Each of a spraying drone's two circuit boards is cast in resin on the bench and then fixed to the outer face of a frame beam, 60 mm high; this part is the vessel for the resin and the mount. The board is 188 x 50 x 2.4 mm with six 6.4 mm holes at 0 and ±87 mm along and ±18.5 mm across from its centre, pins that stand 1.5 mm out of its back, and copper close to the holes that no metal may touch. Behind each hole the beam has an M3 rivet nut, flush with its face. The resin must cover both faces and keep out water to IP67. At two per aircraft that makes 4000 a year.

Screws have to pass through board and resin without touching copper or opening a leak. So six hollow chimneys rise from the floor, one through each hole. They are 5.8 mm across in 6.4 mm holes, which allows for the moulding's shrinkage over 174 mm.

The board rests on a shoulder round each chimney, 8 mm above the tray's underside. With a 2 mm floor that leaves 6 mm for pins and resin beneath it. Walls and chimneys are 16 mm high. Resin is poured to 15 mm, so the chimneys stay open for M3 screws and the heads press on plastic.

The tray is 196 x 58 mm and fits the 60 mm beam. Just under 2 mm remains round the board for resin to flow down. Short ribs tie the chimneys to the side walls.

PA6-GF30 in a V0 grade is stiff and resists fire next to power tracks. All walls have draft in one direction, so the mould is simple.

The model, in CadQuery:

```python
"""Board tray."""

import math
import cadquery as cq

DRAFT = 1
BOARD = (188, 50)
BOARD_SCREWS = [(x, y) for x in (-87, 0, 87) for y in (-18.5, 18.5)]
TRAY_STAND = 8
TRAY_H = 16
CHIMNEY_D = 6.4
CHIMNEY_PLAY = 0.6
CLEAR = {3: 3.4, 4: 4.5, 6: 6.6}


def outline(w, h, r, inset=0):
    """The sketch of an outline, moved in by inset."""
    return cq.Sketch().rect(w - 2 * inset, h - 2 * inset).vertices().fillet(r - inset)


TRAY_OUTLINE = (BOARD[0] + 8, BOARD[1] + 8, 5)


def make_board_tray():
    """A board is potted in it on the bench. The screws go through chimneys that stand out of the resin, and never touch the board"""
    top = cq.Workplane("XY", origin=(0, 0, TRAY_H))
    floor = cq.Workplane("XY", origin=(0, 0, 1))
    stand = cq.Workplane("XY", origin=(0, 0, TRAY_STAND))

    tray = top.placeSketch(outline(*TRAY_OUTLINE)).extrude(-TRAY_H, taper=DRAFT)
    cavity = top.placeSketch(outline(*TRAY_OUTLINE, inset=2)).extrude(2 - TRAY_H, taper=DRAFT)

    posts = floor.pushPoints(BOARD_SCREWS).circle((CHIMNEY_D + 1.8) / 2).extrude(TRAY_STAND - 1, taper=DRAFT)
    chimneys = (
        stand.pushPoints(BOARD_SCREWS)
        .circle((CHIMNEY_D - CHIMNEY_PLAY) / 2)
        .extrude(TRAY_H - TRAY_STAND, taper=0.5)
    )
    ribs = (
        floor.pushPoints([(x, y + math.copysign(5.5, y)) for x, y in BOARD_SCREWS])
        .rect(1.6, 8)
        .extrude(TRAY_STAND - 3, taper=0.5)
    )
    holes = top.pushPoints(BOARD_SCREWS).circle((CLEAR[3] + 0.3) / 2).extrude(-TRAY_H, taper=0.6)

    return tray.cut(cavity).union(posts).union(chimneys).union(ribs).cut(holes)


result = make_board_tray()
```
